- Job: keep spray mist out of a drone's motor pod, along the joint between its upper and lower shells.
- The joint is flat, with a gap of 0.8 mm when screwed up.
- Datum: the rotor's axis, with the arm tube coming in along -x.
- The shells' rim follows a drum of 36 mm radius with a 2.5 mm wall. A straight neck then leads to a socket round the 30 mm tube, from x = -45 to its mouth at x = -85.
- Along the socket the sealing land ends 19 mm from the tube's axis. Clamp screws stand at y = ±21.
- On the far side a lamp cover, 44 mm wide, closes the drum with its own seal.
- Both sides of the pod need sealing, and the shells are opened for service.
- Crop chemicals, sun, warmth from the electronics.
- Two to a pod, 4,000 a year.

Tube and lamp cover interrupt the joint, so a closed ring isn't possible. Each side gets a strip from the socket's mouth, along the tube and neck, round the drum to the lamp cover.

EPDM sheet stands up to weather and water-based sprays. At 1 mm thick it is squeezed to 0.8 mm, a fifth of its height, which seals without heavy screws. The outline is flat, so it is die-cut with a cheap steel-rule tool. The strip has no upper or lower face: turned over it fits the opposite side, and one shape serves both.

Round the drum it is 3.1 mm wide, a little more than the wall, so the rim is covered even if the strip is laid slightly off. Along the tube it lies from 15 to 18.7 mm, 0.3 mm inside the land's edge. It stops short of the clamp screws and needs no holes.

The part in build123d (millimetres):

```python
"""Shell gasket."""

import math
from build123d import *

ROTOR_X = 500
TUBE_D = 30
TUBE_R = TUBE_D / 2
OUTER_TO = 455
POD_R = 36
POD_MOUTH = -85
POD_FIN_R = 18.5
GASKET_W = 3.1
GASKET_T = 1
LAMP_W = 44


def sin(angle):
    return math.sin(math.radians(angle))


def cos(angle):
    return math.cos(math.radians(angle))


def shell_gasket_outline():
    """A strip on one side's rim: from the socket's mouth it runs along the tube, and round the drum to the lamp cover."""
    inner, mouth, stop, edge = POD_R - GASKET_W, POD_MOUTH + 0.5, OUTER_TO - ROTOR_X, POD_FIN_R + 0.2
    with BuildSketch() as strip:
        with BuildLine():
            bend, end = 121, math.degrees(math.asin(LAMP_W / 2 / POD_R))
            rim = [(r * cos(a), r * sin(a)) for r, last in ((POD_R, end), (inner, end + 5)) for a in (bend, 90, last)]
            ThreePointArc(*rim[:3])
            ThreePointArc(*rim[3:])
            Line(rim[2], rim[5])
            Polyline(rim[0], (stop, edge), (mouth, edge), (mouth, TUBE_R), (stop, TUBE_R), rim[3])
        make_face()
    return strip.sketch


with BuildPart() as gasket:
    extrude(shell_gasket_outline(), amount=GASKET_T, dir=(0, 0, 1))

result = gasket.part
```
